Please close the top of our cabinet cooler's shroud. The shroud is an aluminium tube, 63 mm outside, bored to 59.5 mm for the first 10 mm and 59 mm below that. Its top edge is the datum.

Under the cap stands the hot valve. Its 12 mm needle reaches 6.6 mm above the datum as set, and 8.1 mm when opened fully. A lock nut, 19 mm across flats, reaches 2.1 mm. A heat shield 45 mm across ends 12.4 mm below the datum. None may touch the cap.

Cap and shroud come off as one piece, so the joint is permanent. It must keep out hosed water from any side and hold about 1.4 kPa of air from inside. Surroundings reach 80 °C. There is room for 38 mm above the datum, within a 75 mm circle. One person holds the cooler during fitting: save weight. Yearly need: 1,500.

Inside air pushes the cap up with only 0.0014 x 59.5² x π/4 = 4 N, so a light press fit with sealant holds it and keeps water out. The plug is 59.6 mm across, 0.1 mm over the shroud's bore, with a 0.5 mm lead-in. It is 9 mm long in a 10 mm socket, so the shoulder seats on the tube first.

The needle decides the height. The pocket's ceiling is 9.5 mm above the tube's edge, which leaves 1.4 mm over the fully open needle. A 3 mm roof brings the cap to 12.5 mm.

The pocket is 50 mm wide, more than the valve needs, because it saves weight: against a 30 mm pocket, (50² − 30²) x π/4 x 18.5 mm = 23 cm³, or 63 g.

It is turned from a slug of 6061. The plug is cut first, and its 4.8 mm wall is then gripped while the outside is turned, so the two run true.

The part in CadQuery (millimetres):

```python
"""Top cap."""

import cadquery as cq

OD = 63
CAP_H = 12.5
SEAM = 0.15
LEAD_IN = 0.5
CAP_PRESS = 0.1
REGISTER_D = 59.5
PLUG_L, POCKET_D, CAP_ROOF = 9, 50, 3

cap = cq.Workplane("XY").circle(OD / 2).extrude(CAP_H).faces("<Z or >Z").edges().chamfer(SEAM)
plug = (
    cq.Workplane("XY")
    .workplane(offset=-PLUG_L)
    .circle((REGISTER_D + CAP_PRESS) / 2)
    .extrude(PLUG_L)
    .faces("<Z")
    .edges()
    .chamfer(LEAD_IN)
)
pocket = (
    cq.Workplane("XY")
    .workplane(offset=-PLUG_L)
    .circle(POCKET_D / 2)
    .extrude(PLUG_L + CAP_H - CAP_ROOF)
)

result = cap.union(plug).cut(pocket)
```
